On a slow cooker's lid, a hard handle is screwed to toughened glass. This part keeps hard pieces off the glass round the screw hole; one lies above the glass and one below.

- The hole in the glass is 11 mm. A boss on the handle, 9 mm across, passes through it.
- Above the glass, the handle's underside is flat to 14 mm radius. Below, a steel washer 20 mm across presses up.
- The boss fixes the space for each piece at 1.6 mm, which must always be filled under pressure.
- Steam, fat and food acids reach it, at about 100 °C, for years.
- Both places take the same piece, so a million are needed a year.

Steam and fat at 100 °C soon harden common rubber, so the gasket is silicone. A flat ring is all the place needs, and it can be cut from sheet on a steel-rule die without a mould.

The sheet is 2 mm thick. In a space of 1.6 mm it is squeezed by 20%, enough to take up small differences in the glass and still press on both faces.

The bore is 9 mm, so the ring centres itself on the boss. The outside is 20 mm, the same as the washer, whose edge then can't touch the glass. This gives a web of 5.5 mm, wide enough to cut cleanly, of which 4.5 mm lies on the glass beyond its hole.

CAD program (CadQuery, mm):

```python
"""Lid gasket."""

import cadquery as cq

GASKET_D = 20
GASKET_T = 2
GRIP_BOSS_D = 9
outside = GASKET_D
bore = GRIP_BOSS_D
t = GASKET_T

ring = cq.Workplane("XY").circle(outside / 2).circle(bore / 2).extrude(t)

result = ring
```
